- Ties two swing arms that carry a sweeping roller, so that one actuator on the right arm lifts both ends.
- All x from the machine's centre. Plastic bushes sit in the chassis plates at x 211–216 on each side.
- The arms are 5 mm plates. Their inner faces lie at x +223.5 and -217.5, and each is held by an M6 screw and washer from outside.
- A shaft collar sits inside the right plate, x -209 to -197.
- The roller hangs 127 mm from this axis. At the actuator's rated force both ends should rise together within about 2 mm.
- Torque with the left end jammed: 17 N m at the actuator's rated force, 26 N m when it stalls.
- Swings 24°, dry and dusty. The left arm comes off at each roller change.
- 1,500 a year.

Twist sets the diameter, since strength comes easily. Over the 441 mm between the arms, 17 N m twists a 16 mm steel shaft by 0.83°, or 1.9 mm at the roller. A 12 mm shaft would twist three times as far, nearly 6 mm. At a stall, 26 N m makes a shear stress of only 32 MPa at 16 mm. At the flats, taken as a 12 mm round with the 6 mm thread inside, it is 82 MPa.

I start from bright C45 bar, so the middle needs no machining. The last 32 mm at each end are ground to 15.96 mm to run in the bushes. Bright bar to h9 measures 15.957 to 16 mm, which leaves at most 0.02 mm a side, too little to turn.

The arms must not slip, and the left one must come off quickly. Two milled flats, 12 mm apart, carry the torque through a matching hole, and the flats' shoulders locate each arm. They end 0.3 mm short of the arm's outer face, so washer and screw clamp the arm and not the shaft.

Each end has an M6 thread 18 mm deep. The whole shaft is 450.4 mm long.

CAD program (CadQuery, mm):

```python
"""Cross shaft. It lies along z, which is the brief's x: z = 0 is the machine's centre."""

import cadquery as cq

SIDES = (1, -1)
PITCH = {3: 0.5, 4: 0.7, 5: 0.8, 6: 1, 8: 1.25, 12: 1, 22: 1.5}
HEAVY = 5
PLATE = 3
FRAME_X = 211
FRAME_OUT = FRAME_X + HEAVY
RUNNING_FIT = 0.04
ARM_X, IDLE_ARM_X, CROSS_D, CROSS_FLATS, JOURNAL_L = FRAME_OUT + 1.5, FRAME_OUT + PLATE + 4.5, 16, 12, 32  # inner faces of the right and the left arm: the left one stands 6 mm further out

CROSS_ENDS = [x + HEAVY - 0.3 for x in (IDLE_ARM_X, ARM_X)]

r = (CROSS_D - RUNNING_FIT) / 2
left, right = ([(0, end), (r - 0.5, end), (r, end - 0.5), (r, end - JOURNAL_L), (CROSS_D / 2, end - JOURNAL_L)] for end in CROSS_ENDS)
shaft = (
    cq.Workplane("XZ")
    .polyline(left + [(x, -z) for x, z in right[::-1]])
    .close()
    .revolve(360, (0, 0, 0), (0, 1, 0))
)

for s, shoulder, end in zip(SIDES, (IDLE_ARM_X, ARM_X), CROSS_ENDS):
    flats = (
        cq.Workplane("XY", origin=(0, 0, s * shoulder))
        .pushPoints([(0, CROSS_FLATS / 2 + 2), (0, -CROSS_FLATS / 2 - 2)])
        .rect(20, 4)
        .extrude(s * (end - shoulder))
    )
    shaft = shaft.cut(flats)

# Tapped holes, each with its deeper core hole
for face in (">Z", "<Z"):
    shaft = shaft.faces(face).workplane().cboreHole(6 - PITCH[6], 6, 18, depth=18 + 2 * PITCH[6])

result = shaft
```
